Guard wanted for the chains of a slow rail cart, one on the front and the same one on the rear. It must keep fingers out and let air through to the travel motor. A tray closes the chains from below.

Heights are from the wheel flanges' tips; the rail head lies at 12. The cart's beam has a vertical face that ends at height 160, with three M6 threads at height 173, spaced 500 mm. Cover about 1,150 mm, centred on the middle screw; the next guard begins 577 mm from it and covers the wheel there. Stay at least 20 mm above the rail. A bearing foot 31 mm wide, centred 580 mm from the middle screw, comes down to height 175. Seen from outside, it is at the left end on one side of the cart and at the right end on the other. There is no load beyond knocks, rain and street dirt. We use 24 a year.

A flat sheet is enough, because the beam holds its top edge along the whole length. I laser-cut it from 1.5 mm S235 and powder-coat it: 1,150 × 142 mm, from height 40 to 182. That leaves 28 mm over the rail head and laps the beam by 22 mm. The guard doesn't keep fingers out under its lower edge: they pass through 28 mm, and would through your 20 mm too. The tray closes the chains only from below. Its inner side is open just behind the sheet, and a slim hand can reach round to a chain, about 100 mm in: the tray needs a wall there, up to the beam. I ask the tray's designer for one at each end of that side, from the tray's end 70 mm inward and from its floor up to height 157. That leaves 3 mm under the beam and 5 mm behind the sheet, too little for a finger, and the sheet stays as it is. The cart mustn't drive before the tray has both walls. Beside the sheet's end fingers can reach the wheel, about 65 mm in. Put a hand-crushing warning on both ends of the guard, and keep hands away while the cart drives. The warning doesn't close the gap, and no sheet on the beam can keep fingers from the wheel while it stays 20 mm above the rail. The lead engineer must choose: allow a sweep close before the wheel, which rides lower than that, or accept the gap with the warning.

Air passes through 37 columns and 7 rows of slots, 20 × 6 mm. No more than a fingertip enters 6 mm, and the slots open about 18% of the sheet. The laser cuts them in the same run as the outline.

The bearing foot needs a notch 10 mm deep, which clears it by 3 mm. I cut one into both upper corners. The sheet is then symmetrical, and one part fits front and rear.

Three 7 mm holes take the M6 screws with half a millimetre of play to each side.

CAD program (CadQuery, mm):

```python
"""Long skirt, laid flat: x runs from the middle screw, y is the height from the wheel flanges' tips.

SKIRT_SEAM, SKIRT_END and ROAD_Y are places across the cart, whose zero lies 85 from that screw.
"""

import cadquery as cq

SKIRT_T, SKIRT_LOW, SKIRT_TOP, SKIRT_SEAM, SKIRT_END = 1.5, 40, 182, -661, 490
SKIRT_SCREW_Z = 173
SKIRT_SCREW_STEP = 500
SKIRT_LENGTH, SKIRT_MID = SKIRT_END - SKIRT_SEAM - 1, (SKIRT_END + SKIRT_SEAM + 1) / 2
SLOT_L, SLOT_W, SLOT_STEP, SLOT_RISE, SLOT_ROWS, SLOT_Z = 20, 6, 31, 16, 7, 106
ROAD_Y = -665
SKIRT_NOTCH_W, SKIRT_NOTCH_H = 36, 10  # clears the bearing's foot
SIDES = (1, -1)


def holes(sketch, d, points):
    """Round holes in the sketch at hand."""
    return sketch.pushPoints(points).circle(d / 2)


def louvres(middle, columns):
    return (
        cq.Workplane("XY", origin=(middle, SLOT_Z, 0))
        .rarray(SLOT_STEP, SLOT_RISE, columns, SLOT_ROWS)
        .slot2D(SLOT_L, SLOT_W)
    )


notches = (
    cq.Workplane("XY")
    .pushPoints([(s * (SKIRT_MID - ROAD_Y), SKIRT_TOP) for s in SIDES])
    .rect(SKIRT_NOTCH_W, 2 * SKIRT_NOTCH_H)
    .extrude(SKIRT_T)
)
screws = holes(
    cq.Workplane("XY"), 7, [(k * SKIRT_SCREW_STEP, SKIRT_SCREW_Z) for k in (-1, 0, 1)]
).extrude(SKIRT_T)

skirt = (
    cq.Workplane("XY", origin=(0, (SKIRT_LOW + SKIRT_TOP) / 2, 0))
    .rect(SKIRT_LENGTH, SKIRT_TOP - SKIRT_LOW)
    .extrude(SKIRT_T)
    .edges("|Z")
    .fillet(2)
    .cut(notches)
    .cut(screws)
    .cut(louvres(0, 37).extrude(SKIRT_T))
)

result = skirt
```
